Each left-hand control surface, one on the wing and one on the tail, has a servo that goes in from below. Design one holder for both places, bonded into an opening in the lower skin.

The servo is 30 x 35 x 10 mm and lies flat, its shaft along the span. From the shaft's axis it reaches 6 mm forward and 24 mm aft. From the middle of its arm, the case starts 4 mm inboard and is 35 mm long. The arm is 12.5 mm long, points down through the skin and swings fore and aft; the pushrod pulls with up to 56 N. The leads leave at the case's inboard end.

The tail is the tighter place: 26 mm behind the shaft there is only 9.7 mm from the lower skin's outer face to the inside of the upper skin. The wing's lower skin is flat under the holder. The tail's is flat only from 11 mm behind the shaft; ahead of that it curves inward, and 15 mm ahead of the shaft it lies up to 1 mm off the flat. A cover is held by two 2.2 mm tapping screws. The servo must be changeable on site. 600 a year.

The servo is 10 mm thick and the tail offers 9.7 mm, so it can't disappear inside. I let it stand 1.5 mm proud of the skin and give the holder a flange of the same height around it. The cover then lies flat on both.

The holder is a shallow tray, printed in PA12 powder, which saves a mould for 600 a year. Its pockets all open up or down, so with some draft, which the model still lacks, a two-part mould could make it too. Its pocket is 30.2 x 35.2 mm, so the servo drops in by hand and its walls take the pushrod's 56 N. The roof is 0.9 mm thick and ends 9.4 mm above the skin's outer face, which leaves 0.3 mm in the tail. A window in the roof saves material.

Outboard of the case the tray is open right through, so the arm can swing. A gap at the inboard end lets the leads out.

The flange, 44.5 x 63 mm, overlaps the skin around the opening and gives the bond its area. It is flat, as the wing needs it, but the tail's skin is not: there the flange's forward edge stands 0.3 mm off at the inboard end and up to 1 mm at the outboard end, and a thin glue line would miss. So in the tail I bed the flange in thickened epoxy, which fills 1 mm, and have it held down on the flat skin behind the shaft while it sets. Two 1.7 mm pilot holes at opposite corners take the cover's screws.

The model, in build123d:

```python
"""Servo frame left."""

import functools
from build123d import *

SERVO_SCREWS = ((-8, -43), (20, 8))


def brick(xs, ys, zs):
    return Solid.make_box(xs[1] - xs[0], ys[1] - ys[0], zs[1] - zs[0], Plane((xs[0], ys[0], zs[0])))


def peg(d, start, end):
    way = Vector(end) - Vector(start)
    return Solid.make_cylinder(d / 2, way.length, Plane(start, z_dir=way))


SERVO_BAY = ((-12, 26.5), (-46, 11))  # the frame's body, from the servo's arm
SERVO, SERVO_FLANGE = (30, 35, 10), 1.5  # length, height along its shaft, thickness


def servo_plate(z, thick):
    (x0, x1), (y0, y1) = SERVO_BAY
    with BuildPart() as part:
        with BuildSketch(Plane.XY.offset(z)):
            with Locations(((x0 + x1) / 2, (y0 + y1) / 2)):
                RectangleRounded(x1 - x0 + 6, y1 - y0 + 6, 4)
        extrude(amount=-thick)
    return part.part


@functools.cache
def make_servo_frame_right():
    (x0, x1), (y0, y1) = SERVO_BAY
    roof = SERVO[2] - SERVO_FLANGE
    with BuildPart() as part:
        with BuildSketch(Plane.XY.offset(-1)):
            with Locations(((x0 + x1) / 2, (y0 + y1) / 2)):
                RectangleRounded(x1 - x0, y1 - y0, 2)
        extrude(amount=roof + 1.9)
        add(servo_plate(-0.06, SERVO_FLANGE - 0.06))  # flat for the wing; in the tail, thickened epoxy fills up to 1 mm between its front and the skin
        add([brick((-6.1, SERVO[0] - 5.9), (-4.1 - SERVO[1], -3.9), (-2, roof)), brick((-1, 19), (-34, -9), (0, 12)),
             brick((-10.6, 16), (-4, 9.5), (-2, 12)), brick((-3, 15), (y0 - 1, -38), (0.5, 12))], mode=Mode.SUBTRACT)
        add([peg(1.7, (x, y, -2), (x, y, 6)) for x, y in SERVO_SCREWS], mode=Mode.SUBTRACT)
    return part.part


result = mirror(make_servo_frame_right(), Plane.XZ)
```
